- Carrier inside a robot's round head, for an LED ring and the outer light ring with its dome, about 1 kg.
- Datum: the head's axis; zero is the top of four M4 standoffs at radius 71, bearings 45°, 135°, 225° and 315°.
- A Ø128 tank passes up the middle.
- The LED ring lies on top, radius 164 to 174, stuck down.
- The light ring is a strip glued to the dome, of 182 inner radius, from 0 to 24 high. It takes M3 screws from outside at height 12, bearings 90°, 180° and 270°. Nobody can reach behind it.
- Hoses cross this level at about radius 98, 19° to either side of 0°, 90°, 180° and 270°.
- Possible drips of peroxide. 300 a year.

Hoses, tank and LEDs all claim space at this level, so the spider is mostly openings. It is cut from 2 mm 5052 sheet, which bends well and resists damp, and only three tabs are folded.

A 130 mm hole clears the tank by 1 mm all round. The inner ring reaches to radius 82 and takes the four standoff screws. Four spokes line up with the standoffs and widen from 17 to 33 mm. The windows between them span 78° each, so every hose passes well clear of an edge. The rim, radius 160 to 181, gives the LED ring a flat bed.

At the three screw bearings a 12 mm wide tab is bent up, with relief cuts beside it. Its flat face lies 0.1 mm inside the light ring at the screw, but its edges just touch the ring, so a tab that leans out is set back before the dome goes on. Each tab has a hole for a pressed-in M3 nut, so the ring and dome can be screwed on from outside.

The model, in CadQuery:

```python
"""Head spider. Carries the LED ring, and holds the light ring and dome by three tabs.
The tops of the standoffs are at z = 1167. Bearings run from -y toward +x."""

from math import cos, radians, sin
import cadquery as cq

HEAD_R = 188
RING_Z = 1167
RING_T = 6
RING_SCREW_Z, RING_SCREW_BEARINGS = 1179, (90, 180, 270)
TANK_D = 128
HEAD_POST_R = 71
SPIDER_R = 181
SPIDER_T = 2
SPIDER_BEARINGS = (45, 135, 225, 315)
SPIDER_HUB_R = 82
SPIDER_RIM_R = 160
SPIDER_TAB_W = 12
CLEAR = {3: 3.4, 4: 4.5, 5: 5.5, 6: 6.6, 8: 9}
CLINCH = {3: (4.2, 6.3, 1.5), 4: (5.4, 7.9, 2)}  # self-clinching nuts: hole, body, height


def around(r, bearing):
    return r * sin(radians(bearing)), -r * cos(radians(bearing))


def sector(r0, r1, start, end):
    """A sketch of part of a ring, between two bearings."""
    middle = (start + end) / 2
    return (
        cq.Workplane("XY", origin=(0, 0, RING_Z))
        .moveTo(*around(r0, start))
        .threePointArc(around(r0, middle), around(r0, end))
        .lineTo(*around(r1, end))
        .threePointArc(around(r1, middle), around(r1, start))
        .close()
    )


SPIDER_POSTS = [around(HEAD_POST_R, b) for b in SPIDER_BEARINGS]

t, face = SPIDER_T, HEAD_R - RING_T - 0.1

spider = (
    cq.Workplane("XY", origin=(0, 0, RING_Z))
    .circle(SPIDER_R)
    .circle((TANK_D + 2) / 2)
    .pushPoints(SPIDER_POSTS)
    .circle(CLEAR[4] / 2)
    .extrude(t)
)
for bearing in SPIDER_BEARINGS:
    spider = spider.cut(sector(SPIDER_HUB_R, SPIDER_RIM_R, bearing + 6, bearing + 84).extrude(t))

notch = (
    cq.Workplane("XY", origin=(0, -SPIDER_R, RING_Z))
    .rect(SPIDER_TAB_W + 3 * t, 7 * t)
    .extrude(t)
)

# the tab is bent up to an inner radius of t
tab = (
    cq.Workplane("YZ")
    .moveTo(5 * t - SPIDER_R, RING_Z)
    .lineTo(2 * t - face, RING_Z)
    .tangentArcPoint((-face, RING_Z + 2 * t), relative=False)
    .lineTo(-face, RING_SCREW_Z + 6)
    .lineTo(t - face, RING_SCREW_Z + 6)
    .lineTo(t - face, RING_Z + 2 * t)
    .tangentArcPoint((2 * t - face, RING_Z + t), relative=False)
    .lineTo(5 * t - SPIDER_R, RING_Z + t)
    .close()
    .extrude(SPIDER_TAB_W / 2, both=True)
)
tab = tab.cut(
    cq.Workplane("XZ").center(0, RING_SCREW_Z).circle(CLINCH[3][0] / 2).extrude(HEAD_R)
)

for bearing in RING_SCREW_BEARINGS:
    spider = spider.cut(notch.rotate((0, 0, 0), (0, 0, 1), bearing))
    spider = spider.union(tab.rotate((0, 0, 0), (0, 0, 1), bearing))

result = spider
```
